- Fills the front lever of a drive tray between two metal bars: the thumb pushes on it, cooling air passes through it, and it shows a label.
- Datum, mm: x from the tray face's left edge, y back from the face, z from mid-height.
- Bars: inner faces z ±11.25, y −0.5 to 7.4, with 1 degree draft. A post joins them at the left, up to x 36, from y 5.85 back; a web at the right, from x 87, y 5.8 back. From x 94.4 the web slants forward at 45 degrees along the lever's heel, to y 2.1 at x 98.1, and runs on at y 2.1 to x 100.8.
- Held by Ø2 knurled studs at (35.8, 3.3) and (93.3, 3.3), above and below, reaching in to z ±8.4.
- Latch: a catch, z ±1.5, reaches in from the left to x 34.3, at y 4.1 to 5.8, and holds the post from the front. Keep its way clear.
- Thumb: 30 N at x 34.
- Air: 0.6 l/s to vents behind x 38–86.
- Label: 9.9 mm square, 0.1 thick, lower left corner cut, centred at x 93.1.
- 500,000 a year; seen by the customer.

Shape matters more than strength here, so I mould it in black flame-retardant PC-ABS, with slides only for the stud holes. It slips between the bars with about 0.1 mm to spare each side.

The air opening is a funnel, 48.2 x 16.6 mm at the front and 39.3 x 15 mm behind. Two vanes, 1.8 mm thick at the back, stiffen it and divide it into three. About 5.4 cm² remains at the throat, so 0.6 l/s passes at 1.1 m/s.

The thumb pad is recessed 0.5 mm to show where to push. It lies beside the left studs, so the 30 N goes almost straight into them and barely bends the insert. Behind pad and label the body is hollowed to a face about 1.6 mm thick, which keeps sink marks off both; the hollow behind the pad also gives the catch its room. The walls above and below stay about 2.7 mm thick to grip the studs, and are 2.8 to 3.5 mm along the funnel, so some sink may still show there.

The back is stepped round the post and the web with 0.2 mm of play. The label sits in a recess 0.2 mm deep, its edge below the surface.

The part in CadQuery (millimetres):

```python
"""Lever insert."""

from math import cos, radians, sin, tan
import cadquery as cq

HALF = 13                       # half the height of the bezel
DRAFT = 0.75
T = 0.8
FILM_R = 0.5
CLAW_X = 108.4
RIGHT = 104.3
SIDE_Y = 7
SLANT = 30
PLAY = 0.2
NOSE_Y = 5.8
PIVOT, OPEN = (99.5, 9.2), 58
BAR_FRONT, BAR_BACK, BAR_Z, BAR_DRAFT = -0.5, 7.4, 11.25, 1
TIP_X = 28.8
HEEL_Y = 2.7
HEEL_SET = 4.2
WEB_X, WEB_FRONT, WEB_BACK = 87, 5.8, 7.6
POST_X = 36
POST_Y = NOSE_Y + 0.05
STUDS = ((35.8, 3.3), (93.3, 3.3))
STUD_HOLE = 1.9
INSERT_Y, INSERT_WALL, INSERT_CORNER, INSERT_END = 0.3, 1.6, 100.3, 103.3
MOUTH, THROAT = (37.8, 86, 8.3), (42.4, 81.7, 7.5)          # from x, to x, half height
VANES_X, VANE_T, VANE_Y = (56.7, 69.7), 1.8, 2.3
THUMB_DEPTH, SEAM_Z, SEAM_DEPTH = 0.5, 10.1, 0.3
LABEL_X = 93.1
LABEL_SIZE = 10.2
LABEL_CUT = 1.5
LABEL_DEPTH = 0.2
OPEN_PAD_X = PIVOT[0] + (RIGHT + T + 0.4 - PIVOT[0]) * cos(radians(OPEN)) + (SIDE_Y - PIVOT[1]) * sin(radians(OPEN))


def front(y):
    """Sketch in x and z, facing the front."""
    return cq.Workplane("XZ", origin=(0, y, 0))


def film_outline(w, h, cut, hand):
    """A rectangle with its lower right (1) or lower left (-1) corner cut off."""
    return [(hand * u, v) for u, v in ((-w / 2, -h / 2), (w / 2 - cut, -h / 2), (w / 2, cut - h / 2), (w / 2, h / 2), (-w / 2, h / 2))]


def slant(y):
    """x of the lever's slanted tip."""
    return TIP_X + (y - BAR_FRONT) * tan(radians(SLANT))


def heel(y, back=0.0):
    """The point at y on the heel's 45 degree face, or on a face set back from it."""
    return PIVOT[0] + PIVOT[1] - y - (HEEL_SET + back) / cos(radians(45)), y


def passage(y, near, far):
    """A block from one rectangle at y to another at the back, each given as from x, to x, half height."""
    return (
        front(y)
        .moveTo((near[0] + near[1]) / 2, 0)
        .rect(near[1] - near[0], 2 * near[2])
        .workplane(offset=y - BAR_BACK)
        .moveTo((far[0] + far[1]) / 2, 0)
        .rect(far[1] - far[0], 2 * far[2])
        .loft()
    )


def funnel():
    """The lever's air opening, less its two vanes."""
    vanes = (
        front(BAR_BACK)
        .pushPoints([(x, 0) for x in VANES_X])
        .rect(VANE_T, 2 * HALF)
        .extrude(BAR_BACK - VANE_Y, taper=DRAFT)
    )
    return passage(INSERT_Y, MOUTH, THROAT).cut(vanes)


wall = INSERT_Y + INSERT_WALL
half = BAR_Z - (INSERT_Y - BAR_FRONT) * tan(radians(BAR_DRAFT)) - 0.12
half_back = half - (BAR_BACK - INSERT_Y) * tan(radians(BAR_DRAFT))
corner = (INSERT_END, INSERT_Y + (INSERT_END - INSERT_CORNER) * tan(radians(SLANT)))
web = WEB_BACK - WEB_FRONT + PLAY

# outline, stepped round the frame's web and post
outline = (
    cq.Workplane("XY")
    .polyline([
        (slant(INSERT_Y) + 0.1, INSERT_Y),
        (INSERT_CORNER, INSERT_Y),
        corner,
        (INSERT_END, HEEL_Y),
        (OPEN_PAD_X + PLAY, HEEL_Y),
        (OPEN_PAD_X + PLAY, wall),
        heel(wall, web),
        heel(WEB_FRONT - PLAY, web),
        (WEB_X - PLAY, WEB_FRONT - PLAY),
        (WEB_X - PLAY, BAR_BACK),
        (POST_X + PLAY, BAR_BACK),
        (POST_X + PLAY, POST_Y - PLAY),
        (slant(POST_Y - PLAY) + 0.1, POST_Y - PLAY),
    ])
    .close()
    .extrude(HALF, both=True)
)
insert = (
    cq.Workplane("YZ")
    .polyline([(INSERT_Y, -half), (BAR_BACK, -half_back), (BAR_BACK, half_back), (INSERT_Y, half)])
    .close()
    .extrude(CLAW_X)
    .intersect(outline)
    .cut(funnel())
)

# pockets behind the thumb pad and the label
thumb_pocket = passage(
    wall + THUMB_DEPTH,
    (0, MOUTH[0] - 0.8, MOUTH[2]),
    (0, THROAT[0] - 2.1, MOUTH[2] + 0.1),
)
label_pocket = passage(
    wall,
    (MOUTH[1] + 1.1, INSERT_CORNER, MOUTH[2]),
    (THROAT[1] + 2.1, INSERT_CORNER, MOUTH[2] + 0.1),
)
insert = insert.cut(thumb_pocket).cut(label_pocket)

# thumb pad
thumb_pad = cq.Workplane("XY", origin=(0, INSERT_Y, 0)).box(
    THROAT[0], THUMB_DEPTH, 2 * MOUTH[2], centered=(False, False, True)
)
insert = insert.cut(thumb_pad)

# seams along the bars
seam = (
    cq.Workplane("XY", origin=(0, 0, SEAM_Z))
    .polyline([
        (0, 0),
        (INSERT_END, 0),
        (INSERT_END, corner[1] + SEAM_DEPTH),
        (INSERT_CORNER, INSERT_Y + SEAM_DEPTH),
        (0, INSERT_Y + SEAM_DEPTH),
    ])
    .close()
    .extrude(HALF - SEAM_Z)
)
insert = insert.cut(seam).cut(seam.mirror("XY"))

label = (
    cq.Workplane("XZ", origin=(LABEL_X, INSERT_Y + LABEL_DEPTH, 0))
    .polyline(film_outline(LABEL_SIZE, LABEL_SIZE, LABEL_CUT, -1))
    .close()
    .extrude(LABEL_DEPTH)
    .edges("|Y")
    .fillet(FILM_R)
)
studs = cq.Workplane("XY").pushPoints(STUDS).circle(STUD_HOLE / 2).extrude(HALF, both=True)

result = insert.cut(label).cut(studs)
```
